Please design the seal that keeps rain out where the lifting loop comes up through the sheet floor of the roof well.

The loop is one bent 14 mm rod with its legs 84 mm apart, already fixed into a steel box beam. The beam is 50 mm wide with 6 mm outside corner radii. Above its top face there is a 4 mm gap to the underside of the well floor. The floor has a slot of 104 × 20 mm, centred on the loop. Water that gets through this slot must not spread over the beam and drip onto the alternator.

The roof, with the well, is lowered from above and comes off again for major service. The seal should stay on the beam and take up uneven sheet. It carries no load but its own squeeze. Weather is −10 to 40 °C, with standing water at times. One per set, so 400 a year.

The gap is only 4 mm and the sheet above it won't be perfectly flat, so the seal has to be soft. I chose closed-cell EPDM foam, 6 mm thick. Pressed to 4 mm it gives up a third of its height, and closed cells don't soak up the standing water.

It is a single ring, die cut, with no joint to leak. Its opening is 100 × 16 mm. The loop measures 98 × 14 mm overall, so the ring slips down over the top of it although the loop is already fixed in the beam.

The outside is 124 × 38 mm. Between its rounded corners the beam has 50 − 2 × 6 = 38 mm of flat, and the foam uses all of it. Beyond the slot in the floor that leaves 9 mm of foam along the sides and 10 mm at the ends to press against sheet. The ring is glued to the beam, so it stays there when the roof comes off.

The part in CadQuery (millimetres):

```python
"""Loop seal."""

import cadquery as cq

SPONGE = {"jamb": 8, "head": 6, "sill": 2, "door": 6, "loop": 6, "window": 1.5, "radiator": 6}  # free thickness of the seals, squeezed by 25 to 38%
LOOP_R = 42
LOOP_D = 14


def oblong(size, height, r):
    """A plate on the XY plane with rounded upright edges."""
    return (
        cq.Workplane("XY")
        .box(size[0], size[1], height, centered=(True, True, False))
        .edges("|Z")
        .fillet(r)
    )


seal = oblong((2 * LOOP_R + 40, 38), SPONGE["loop"], r=6).cut(
    oblong((2 * LOOP_R + LOOP_D + 2, LOOP_D + 2), SPONGE["loop"], r=6)
)

result = seal
```
